The underside of a winch servo needs a cover that closes the case, carries the control board and takes the pull of the case screws. Measured down from the joint with the case, 40.5 x 20.2 mm in plan, the board (35 x 16 x 0.8 mm, corners notched) has its underside at 2.9, and parts and solder below it need 1.2 mm more. Six ribs of the case come down to 2.0, which is 0.1 mm above the board. Four 2 mm screws on 35.2 x 15 mm come from below; their heads, 3.8 mm across and 1.7 mm tall, bear at 3.8 and must not stand out. The case has a lip 0.82 mm thick that reaches down 0.9 mm, 0.88 mm inside the outer face. It stops 4.8 mm short of each outer corner, and is broken for 5.7 mm on each long side, beside the motor, and at the cable boot. In the middle of one end a rubber cable boot, 5.8 x 3.3 mm at its neck, is centred 0.5 below the joint and shared with the case. The hull is damp; the cover may be 6.5 mm deep. Yearly need: 10,000.

A shallow tray, 5.5 mm deep, does all of this in one moulding of PA6-GF30. Its floor is 1.2 mm thick and leaves 1.4 mm under the board.

The board rests on ledges in the four corners and on two small ones at the sides, and the case's ribs keep it from lifting, so no screws are needed for it. The corner ledges also back the screw heads. Each head sits in a relief 1.7 mm deep, open to the outside, so it ends flush with the base and the mould needs no slide. That leaves 0.9 mm of plastic under each head, and the rim outside the rebate, which presses on the case, is thinner still at 0.83 mm, so the screws want a controlled torque.

A rebate round the rim takes the case's lip with 0.05 mm of play, which makes water turn a corner wherever there is a lip. At the four corners and beside the motor there is none, and only a plain joint 0.83 mm wide keeps the damp out. So a thin bead of neutral-cure silicone must go on the rim outside the rebate, all round, before the cover is closed. In the rebate, which is 1 mm deep, it would not reach the case where the lip is missing. The end wall has the lower part of a 5.6 x 3.1 mm notch, 0.2 mm tighter than the boot's neck, so closing the case squeezes the rubber.

The model, in build123d:

```python
"""Bottom cover. Heights count up from its underside; the joint with the case lies at z = 5.5, and the cable boot's end at -x."""

import math
from build123d import *

CASE_L, CASE_W, CORNER_R = 40.5, 20.2, 0.7
COVER_Z = 5.5
BEVEL_Z, BEVEL_IN, BEVEL_R = 3, 1.1, 0.5
RELIEF_X, RELIEF_Y, RELIEF_Z, RELIEF_R = 15.1, 5.1, 1.7, 2
SCREW_PITCH = (35.2, 15)
SCREW_HOLE = 2.2
WALL = 1.7
FLOOR = 1.2
LIP_H, LIP_T, LIP_PLAY = 0.9, 0.82, 0.05  # the case's lip, and its play in the rebate
RIB_T = 1.2
RIB_SIDE_X = 4.2
BOARD_Z = 2.6
LEAD_Z = 5
BOOT_W = 5.6
BOOT_H = 3.1
UP = (Align.CENTER, Align.CENTER, Align.MIN)


def lean(height, degrees):
    return height * math.tan(math.radians(degrees))


def at_height(z):
    return Plane.XY.offset(z)


def boot_neck(more=0.0):
    """The notch in the end wall; the boot's neck is larger by more."""
    with BuildSketch(Plane.YZ.offset(-CASE_L / 2)) as neck, Locations((0, LEAD_Z)):
        RectangleRounded(BOOT_W + more, BOOT_H + more, 0.6)
    return neck.sketch


room_l, room_w = CASE_L - 2 * WALL, CASE_W - 2 * WALL
rebate_z = COVER_Z - LIP_H - 0.1
with BuildPart() as cover:
    for z, inset in ((0, BEVEL_IN), (BEVEL_Z, lean(COVER_Z - BEVEL_Z, 1)), (COVER_Z, 0)):
        with BuildSketch(at_height(z)):
            RectangleRounded(CASE_L - 2 * inset, CASE_W - 2 * inset, CORNER_R)
    loft(ruled=True)
    fillet(cover.edges().group_by(Axis.Z)[0], BEVEL_R)

    # Tray, with a rebate for the lip and a ledge in each corner for the board
    for z, inset in ((FLOOR, 0.5), (BEVEL_Z + 0.3, 0.05), (COVER_Z, 0)):
        with BuildSketch(at_height(z)):
            RectangleRounded(room_l - 2 * inset, room_w - 2 * inset, 0.6)
    loft(ruled=True, mode=Mode.SUBTRACT)
    with BuildSketch(at_height(rebate_z)):
        RectangleRounded(room_l + 2 * (LIP_T + LIP_PLAY), room_w + 2 * (LIP_T + LIP_PLAY), 0.6)
    extrude(amount=COVER_Z - rebate_z, mode=Mode.SUBTRACT)
    with BuildSketch(at_height(FLOOR)):
        with GridLocations(2 * RELIEF_X + CASE_W - 2 * FLOOR, 2 * RELIEF_Y + CASE_W - 2 * FLOOR, 2, 2):
            RectangleRounded(CASE_W, CASE_W, RELIEF_R + FLOOR)
        RectangleRounded(room_l + 0.4, room_w + 0.4, 0.6, mode=Mode.INTERSECT)
        with Locations((RIB_SIDE_X, 0)), GridLocations(0, room_w - 2, 1, 2):
            Rectangle(RIB_T, 2.4)
    extrude(amount=BOARD_Z - FLOOR)

    # A relief at each corner takes the screw's head
    with BuildSketch(), GridLocations(2 * RELIEF_X + CASE_W, 2 * RELIEF_Y + CASE_W, 2, 2):
        RectangleRounded(CASE_W, CASE_W, RELIEF_R)
    extrude(amount=RELIEF_Z, taper=10, mode=Mode.SUBTRACT)
    with GridLocations(*SCREW_PITCH, 2, 2):
        Cylinder(SCREW_HOLE / 2, rebate_z, align=UP, mode=Mode.SUBTRACT)
    extrude(boot_neck(), WALL + 0.3, mode=Mode.SUBTRACT)

result = cover.part
```
